When the cook pulls the tomato slicer's carriage back, something must stop it leaving the board, yet come off without tools at every wash. That is this part; 8,000 a year.

It sits on the board's rear end face, 96 mm wide and 11 mm high. Two M5 thumb screws, with 11 mm shoulders, enter that face at half height, 36 mm either side of the centreline.

The carriage is a saddle around the board. On each side its end face offers a lip from 44 to 48 mm off the centreline, in the board's groove, and a skirt from 48.8 to 54.5 mm. Allow 150 N in all. Screw heads under the carriage pass 1.3 mm above the board's top, and that gap is needed when someone leans on the handle. Expect juice, water and daily handling.

A flat strip does the job: 5052 aluminium, 3 mm thick, pierced, blanked, tumbled and anodised against juice.

It is 11 mm high, the same as the board, so it stays flush and keeps the whole 1.3 mm gap for the screw heads. At 100 mm long it stands 2 mm past the board on each side, and catches both the lips and the inner edge of the skirts.

Each end takes 75 N about 11 mm outboard of its screw. The weakest section is at the 5.5 mm hole, where 5.5 × 3²/6 = 8.25 mm³ remains. That gives 75 × 11/8.25 = 100 MPa, about half of the sheet's yield.

The corners are rounded at 1.5 mm for the hands that take it off. Both faces are alike, so it cannot be fitted the wrong way round.

The part in OpenSCAD (millimetres):

```openscad
// Slide stop, lying flat: x is its height, y runs across the board, z = 0 is the face on the board's end; the origin is at half height on the centreline.

$fn = 96;

clear_5 = 5.5;  // clearance hole
board_z = 74.5;
board_top = 85.5;
stop_w = 100;
stop_t = 3;
stop_h = board_top - board_z;  // flush with the board, so that the screw heads under the carriage pass over it
stop_r = 1.5;
thumb_y = 36;
eps = 0.01;

difference() {
    linear_extrude(stop_t)
        offset(r = stop_r)
            square([stop_h - 2 * stop_r, stop_w - 2 * stop_r], center = true);

    for (y = [-thumb_y, thumb_y])
        translate([0, y, -eps])
            cylinder(d = clear_5, h = stop_t + 2 * eps);
}
```
